Design the open body of a rack server, 2,000 a year. Datum: middle of the front lower edge; x right, y back, z up, in mm. Outside 439.5 wide, 794 long, walls to z 86. Another server lies just below; rails run close alongside.

- Rail studs, carrying 28 kg: y 100/300/500/700, z 21.8.
- Ears, M4 (y,z): 14,20; 14,68; 30,44. Cross-member, M3: 192,72. Rear panel: 786.5,15/65.
- Cover pins, 4 thick: z 81.5, y 52/150/215/335/470/560/680, leaving back and up at 30°. Sprung latch tips, 2 wide: y 71/360, z 82.
- Posts to z 6 (x;y): ±106;208/274/295/387, ±50;208, ±76;377, ±54;561, −72;722, 54;699, −20;740, 18;752, ±176;393, ±162/±184;212.5/280. To z 22: ±118;234.5/262.5.
- Supplies, undersides z 3.4: x −40.7/67.3, y 0–185.
- Inner walls fixed at: ±138/±188;15/150, −85.5/−9.5/22.5/98.5;25/160, 7;25/150, ±149.5/±196.5;227.5/273/295/340.5, ±85.5;440/490/600/755, ±45/±150;787. They clear z 4.5 at y 397–428, 453–483, 508–538.

The pan hangs by its walls, so the floor has to span the full width with 28 kg in the server. I fold it from one sheet of 1 mm galvanised steel, punched on a turret; a die this long wouldn't pay at 2,000 a year.

Where the inner walls leave room, three ribs 3 mm high cross the floor at y 413, 468 and 523. In a strip 55 mm wide, 22 mm of sheet then lies 3 mm above 27 mm of flat: 22 x 27 / 49 x 3² = 109 mm⁴, against 4.6 mm⁴ for flat sheet. Their tops at z 4 stay 2 mm below those of the posts.

Twelve small ridges 2.4 mm high carry the supplies. The slots for the cover pins slant at 30° and open at the wall's top, where a small notch removes the sharp point. Beside them, a ramp, hook and pocket take each latch tip. Inner walls and rear panel get rivet holes countersunk from outside, so the underside and sides stay flush.

The part in CadQuery (millimetres):

```python
"""Pan."""

from math import cos, radians, sin, tan
import cadquery as cq

SIDES = (-1, 1)


def span(middle, size):
    return middle - size / 2, middle + size / 2


def row(middle, pitch, count):
    return [middle + pitch * (i - (count - 1) / 2) for i in range(count)]


def grid(us, vs):
    return [(u, v) for u in us for v in vs]


def repeat(places, pattern):
    return [(x + u, y + v) for x, y in places for u, v in pattern]


T = 1
WIDTH, DEPTH, WALL = 439.5, 794, 86
OUT = WIDTH / 2
CENTRE_X = 7
RAIL_Y = row(400, 200, 4)
RACK_Z = 21.83
COVER_PIN_Y = {"front": (52, 150), "middle": (215, 335), "rear": (470, 560, 680)}  # pins in slanted slots
LATCH_Y = {"front": 71, "middle": 360}
COVER_PIN_Z = 81.5
COVER_SLOPE = 30
LEAF_Z = 82.4
LEAF_TIP = 2
CAGE_X = 163
CAGES = [(s * CAGE_X, 0) for s in SIDES]
MODULE_X = 54
PSU_Z = 23.4
PSU_H = 40
MODULES = [(s * MODULE_X, 0) for s in SIDES]
FAN_Y = 248.5
SIDE_X, SIDE_Y, SIDE_DEEP, SIDE_PORT_PITCH = 173, (244, 311.5), 24, 22
SIDE_CAGES = grid((-SIDE_X, SIDE_X), SIDE_Y)
SIDE_PORTS = [(x, y - SIDE_DEEP - 7.5) for x, y in SIDE_CAGES]
CPU_Y = 468
RIB_Y, RIB_W, RIB_H = row(CPU_Y, 55, 3), 22, 3
MAIN_HOLES = grid((-106, 106), (295, 387)) + grid((-76, 76), (377,)) + grid((-54, 54), (561,)) + [(-72, 722), (54, 699), (-20, 740), (18, 752)]
POWER_HOLES = grid((-106, 106), (208, 274)) + grid((-50, 50), (208,))
SINK_D, SINK_CONE = 5.5, 120
RIVET_HOLE, SCREW_HOLE = 3.1, 3.2
STANDOFF_D = 4.2

CAGE_RIVETS = grid((-25, 25), (15, 150))
SLEEVE_RIVETS = grid((-31.5, 44.5), (25, 160))
SIDE_RIVETS = grid((-23.5, 23.5), (7.5 - SIDE_DEEP, SIDE_DEEP + 5))
PORT_SCREWS = [(u, y) for x, y in SIDE_PORTS for u in span(x, SIDE_PORT_PITCH)]
EAR_SCREWS = [(14, 20), (14, 68), (30, 44)]
STIFFENER_SCREWS = [(192, 72)]
FAN_POSTS, GPU_POSTS = grid((-118, 118), span(FAN_Y, 28)), grid((-176, 176), (393,))
FLOOR_RIVETS = (
    repeat(CAGES, CAGE_RIVETS)
    + repeat(MODULES, SLEEVE_RIVETS)
    + grid([CENTRE_X], (25, 150))
    + repeat(SIDE_CAGES, SIDE_RIVETS)
    + grid((-85.5, 85.5), (440, 490, 600, 755))
    + grid((-150, -45, 45, 150), (787,))
)
WALL_RIVETS = grid([786.5], (15, 65))


def emboss(body, points, length, width, r, h):
    """Bumps with 45 degree sides, pressed up into the floor; length and width are those of the top."""
    outline = (
        cq.Sketch()
        .push(points)
        .rect(length + 2 * h, width + 2 * h)
        .reset()
        .vertices()
        .fillet(r + h)
    )
    bumps = cq.Workplane("XY").placeSketch(outline).extrude(h, taper=45)
    return body.union(bumps.translate((0, 0, T))).cut(bumps)


def countersink(body, plane, points, hole):
    return (
        body.copyWorkplane(cq.Workplane(plane))
        .pushPoints(points)
        .cskHole(hole, SINK_D, SINK_CONE, depth=2 * T)
    )


# floor and side walls, bent to an inside radius T
inside = (
    cq.Workplane("XY", origin=(0, 0, T))
    .box(WIDTH - 2 * T, DEPTH, WALL, centered=(True, False, False))
    .edges("|Y and <Z")
    .fillet(T)
)
pan = (
    cq.Workplane("XY")
    .box(WIDTH, DEPTH, WALL, centered=(True, False, False))
    .edges("|Y and <Z")
    .fillet(2 * T)
    .cut(inside)
)

# slots for the cover pins, through both walls
slope = tan(radians(COVER_SLOPE))
side = cq.Workplane("YZ", origin=(-OUT, 0, 0))
pins = sum(COVER_PIN_Y.values(), ())
slot_y, slot_z = 8 * cos(radians(COVER_SLOPE)), 8 * sin(radians(COVER_SLOPE))
pan = pan.cut(
    side.pushPoints([(y + slot_y, COVER_PIN_Z + slot_z) for y in pins])
    .slot2D(20, 4.4, COVER_SLOPE)
    .extrude(WIDTH)
)
pan = pan.cut(side.pushPoints([(y + 4, WALL) for y in pins]).rect(4.6, 2).extrude(WIDTH))

for y in LATCH_Y.values():
    a, b = span(y, LEAF_TIP + 0.5)
    low, hook = LEAF_Z - 3.9, LEAF_Z - 1.1
    latch = [
        (a, low),
        (b + 0.6, low),
        (b + 0.6 + (WALL - low) / slope, WALL),
        (b + 3.2, WALL),
        (b + 1, hook + slope),
        (b, hook),
        (b, LEAF_Z + 0.3),
        (a, LEAF_Z + 0.3),
    ]
    pan = pan.cut(side.polyline(latch).close().extrude(WIDTH))

# standoff holes
standoffs = MAIN_HOLES + POWER_HOLES + GPU_POSTS + PORT_SCREWS + FAN_POSTS
pan = pan.cut(
    cq.Workplane("XY", origin=(0, 0, -T))
    .pushPoints(standoffs)
    .circle(STANDOFF_D / 2)
    .extrude(3 * T)
)

# supports under the power modules, and ribs under the processor
pan = emboss(pan, repeat(MODULES, grid((-10, 28), (25, 95, 160))), 3, 20, 1.4, PSU_Z - PSU_H / 2 - T)
pan = emboss(pan, [(0, y) for y in RIB_Y], 410, RIB_W, 3, RIB_H)

# ear nuts, through both walls
pan = pan.cut(side.pushPoints(EAR_SCREWS).circle(5.4 / 2).extrude(WIDTH))

# countersinks under the floor
underside = cq.Plane(origin=(0, 0, 0), xDir=(1, 0, 0), normal=(0, 0, -1))
pan = countersink(pan, underside, [(x, -y) for x, y in FLOOR_RIVETS], RIVET_HOLE)

# countersinks in the walls: rivets and stiffener screws from outside, rail studs from inside
for s in SIDES:
    outer = cq.Plane(origin=(s * OUT, 0, 0), xDir=(0, 1, 0), normal=(s, 0, 0))
    inner = cq.Plane(origin=(s * (OUT - T), 0, 0), xDir=(0, 1, 0), normal=(-s, 0, 0))
    pan = countersink(pan, outer, [(y, s * z) for y, z in WALL_RIVETS], RIVET_HOLE)
    pan = countersink(pan, inner, [(y, -s * RACK_Z) for y in RAIL_Y], RIVET_HOLE)
    pan = countersink(pan, outer, [(y, s * z) for y, z in STIFFENER_SCREWS], SCREW_HOLE)

result = pan
```
